Each arm of our drone ends in a carbon tube, 50 mm outside with a 2 mm wall. This part holds the motor and its speed controller on that tube, on top or, turned over, underneath. 800 a year.

Datum: the motor's axis where it crosses the tube's. The tube ends 36 mm outboard. It has a 4.1 mm hole 68 mm inboard, on the side away from the motor, which fixes the mount's position.

The motor sits 30 mm from the tube's axis on a 50 mm pilot, 1.8 mm high, with M5 screws at 26.5 mm along and 23 mm across, both ways. The controller sits at the same height, with M5 screws 106 mm inboard and 23 mm either side. A plastic guard seats 33 mm from the axis on the far side, with M4 screws at 0 and 90 mm inboard; it leaves 50 mm to each side.

Loads are 444 N of thrust and 30 N m of peak torque. It must come off for repair.

Everything that mates here lies along one tube, so a single section can hold it all: a ring round the tube, a flat deck at 30 mm, a keel at 33 mm and a pair of ears. At 800 a year that pays for an extrusion die. The 6061 profile is sawn to 156 mm, which reaches from the tube's end to behind the controller's screws, and its seat is bored to 50.1 mm.

A 2 mm slit runs between the ears, and three M5 screws close it on the tube without crushing one spot. Friction isn't trusted alone: an M4 screw through the 8 mm keel enters the tube's hole, so the mount can neither turn nor slide.

The deck has a recess of 50.05 mm, 2 deep, for the pilot; about 3 mm of metal stays over the tube there. The deck's M5 threads are 11 mm deep, and at 23 mm off centre their drilled ends still clear the bore by 2 mm.

The model, in FreeCAD:

```python
"""Motor mount."""

import FreeCAD as App
import Part
from FreeCAD import Vector

TUBE_D = 50
TUBE_PLAY = 0.1
CLEAR = {3: 3.4, 4: 4.5, 5: 5.5, 6: 6.6, 8: 9}  # clearance holes, ISO 273 medium
LEAD_IN = 0.5
MOUNT_BACK, MOUNT_FRONT, MOUNT_R, DECK_Z, KEEL_Z = -120, 36, 29, 30, -33
MOUNT_EAR_Y, MOUNT_EAR_LOW, MOUNT_EAR_HIGH, SLIT = 43, -10, 12, 2
PINCH_SCREWS = [(x, 35.5) for x in (-104, -42, 20)]
MOUNT_SCREW = (-68, 0)  # it goes on through the tube's wall, so the mount can neither turn nor slide
BASE_SCREWS = [(x, y) for x in (26.5, -26.5) for y in (23, -23)]
ESC_SCREWS = [(-106, y) for y in (23, -23)]
GUARD_SCREWS = [(x, 0) for x in (0, -90)]
PILOT_D = 50
PILOT_H = 2


def holes(part, d, spots, z0, z1):
    return part.cut([Part.makeCylinder(d / 2, z1 - z0, Vector(x, y, z0)) for x, y in spots])


def block(x0, x1, y0, y1, z0, z1):
    return Part.makeBox(x1 - x0, y1 - y0, z1 - z0, Vector(x0, y0, z0))


MOUNT_BORE = TUBE_D + TUBE_PLAY
MOUNT_LENGTH = MOUNT_FRONT - MOUNT_BACK


def mount_body():
    """The extruded section with its bore, drawn in XY and then stood on the YZ plane at the back."""
    left, right = Vector(-MOUNT_R, 0, 0), Vector(MOUNT_R, 0, 0)
    top_right, top_left = Vector(MOUNT_R, DECK_Z, 0), Vector(-MOUNT_R, DECK_Z, 0)
    saddle = Part.Wire([
        Part.Arc(left, Vector(0, -MOUNT_R, 0), right).toShape(),
        Part.LineSegment(right, top_right).toShape(),
        Part.LineSegment(top_right, top_left).toShape(),
        Part.LineSegment(top_left, left).toShape(),
    ])
    body = Part.Face(saddle).extrude(Vector(0, 0, MOUNT_LENGTH))

    ear = block(0, MOUNT_EAR_Y, MOUNT_EAR_LOW, MOUNT_EAR_HIGH, 0, MOUNT_LENGTH)
    corners = [e for e in ear.Edges
               if abs(e.CenterOfMass.x - MOUNT_EAR_Y) < 1e-4 and abs(e.Length - MOUNT_LENGTH) < 1e-4]
    ear = ear.makeFillet(2, corners)

    keel = Part.Face(Part.makePolygon([
        Vector(-14, -20, 0), Vector(-6, KEEL_Z, 0), Vector(6, KEEL_Z, 0), Vector(14, -20, 0), Vector(-14, -20, 0),
    ])).extrude(Vector(0, 0, MOUNT_LENGTH))

    body = body.fuse([ear, keel]).removeSplitter()
    body = body.cut(Part.makeCylinder(MOUNT_BORE / 2, MOUNT_LENGTH))
    body = body.cut(Part.makeCone(MOUNT_BORE / 2 + LEAD_IN, MOUNT_BORE / 2, LEAD_IN))
    body.Placement = App.Placement(Vector(MOUNT_BACK, 0, 0), App.Rotation(Vector(1, 1, 1), 120))
    return body


DECK_TAP, DECK_DRILLED, RECESS_D = 11, 12.5, PILOT_D + 0.05

mount = mount_body()
mount = mount.cut(block(MOUNT_BACK, MOUNT_FRONT, 0, MOUNT_EAR_Y, -SLIT / 2, SLIT / 2))
mount = holes(mount, RECESS_D, [(0, 0)], DECK_Z - PILOT_H, DECK_Z)
mount = holes(mount, 5, BASE_SCREWS + ESC_SCREWS, DECK_Z - DECK_TAP, DECK_Z)
mount = holes(mount, 4.2, BASE_SCREWS + ESC_SCREWS, DECK_Z - DECK_DRILLED, DECK_Z)
mount = holes(mount, CLEAR[5], PINCH_SCREWS, MOUNT_EAR_LOW, 0)
mount = holes(mount, 5, PINCH_SCREWS, 0, MOUNT_EAR_HIGH)
mount = holes(mount, 4, GUARD_SCREWS + [MOUNT_SCREW], KEEL_Z, 0)

result = mount.removeSplitter()
Part.show(result)
```
